One of these at each end of a processor cooler ties its base to the socket; that's 40,000 a year. Origin at the centre of the cooler's contact face, z up.

The base has two tapped M3 ears with their undersides at z = 4.5 and holes at (39, ±33). The same underside runs on inward as a rail, from y = ±29.2 to ±36.5. At (53.5, ±26) two sprung nuts with 6 mm shanks pass through, each spring pushing your part down with 325 N for years. Each spring stands on an 8 mm sleeve, and a clip 11 across catches the nut from below when it's undone.

A copper plate, 72 x 58, comes down through the middle and must stay free. Apart from the nuts and their clips, nothing may go below z = 0, and that includes the heads of the M3 screws, 1.65 high. The room ends at x = 60.

Height decides the thickness: 4.5 less the 1.65 screw head leaves 2.85, so I use 2.5 mm sheet and keep 0.35 above the contact face.

The nuts hang 14.5 outboard of the ear screws, which gives 325 x 14.5 = 4,700 N·mm on each side. At the screw hole the net width is 14.8, so the stress is 4,700 / (14.8 x 2.5² / 6), about 305 MPa, and more than double at the hole's edge. Soft steel would yield there. I take C45, pierced and blanked flat, then hardened, tempered to about 30 HRC and nickel-plated. It then yields at about 700 MPa, and it isn't so hard that hydrogen from the plating cracks it under the lasting load.

The shape is a bridge between the two nuts with an arm along each rail. The arms are 10 wide and run inward to x = 15, so they bear against the base and the bracket can't tip about its screws. The inside edges clear the copper plate by 0.5. The holes are 6.3 for the nuts and 3.4 for the screws.

CAD program (FreeCAD, mm):

```python
"""Bracket. A bridge with two nuts. Its arms hang on the ears, and their heels bear on the base cover's underside.
Here z counts from the bracket's own underside, which lies 2 above the contact face."""

import FreeCAD as App
import Part
from FreeCAD import Vector

PLATE_L = 72
PLATE_W = 58
CORNER_R = 2.5
EAR_X, EAR_Y = 39, 33
NUT_X, NUT_Y = 53.5, 26
BRACKET_T, BRACKET_Y, HEEL_X, BRIDGE_X, BRIDGE_Y, PLATE_PLAY = 2.5, 39.5, 15, 48, 15, 0.5
EAR_SCREW_HOLE = 3.4
NUT_D = 6
NUT_HOLE = 6.3
OUT_X = 60


def both_sides(corners):
    """A whole outline from its half at +y."""
    return [(x, -y, r) for x, y, r in reversed(corners)] + corners


BRACKET = both_sides([
    (OUT_X, NUT_Y + NUT_D, 4), (BRIDGE_X, BRACKET_Y, 6), (HEEL_X, BRACKET_Y, 2), (HEEL_X, PLATE_W / 2 + PLATE_PLAY, 2),
    (PLATE_L / 2 + PLATE_PLAY, PLATE_W / 2 + PLATE_PLAY, CORNER_R), (PLATE_L / 2 + PLATE_PLAY, NUT_Y - NUT_D / 2, 4), (BRIDGE_X, BRIDGE_Y, 4)])
BRACKET_HOLES = [((x, side * y), d) for x, y, d in ((NUT_X, NUT_Y, NUT_HOLE), (EAR_X, EAR_Y, EAR_SCREW_HOLE)) for side in (1, -1)]

points = [Vector(x, y, 0) for x, y, r in BRACKET]
bracket = Part.Face(Part.makePolygon(points + points[:1])).extrude(Vector(0, 0, BRACKET_T))
for x, y, r in BRACKET:
    middle = Vector(x, y, BRACKET_T / 2)
    corner = min(bracket.Edges, key=lambda edge: edge.CenterOfMass.distanceToPoint(middle))
    bracket = bracket.makeFillet(r, [corner])
for (x, y), d in BRACKET_HOLES:
    bracket = bracket.cut(Part.makeCylinder(d / 2, BRACKET_T + 2, Vector(x, y, -1)))

result = bracket
Part.show(result)
```
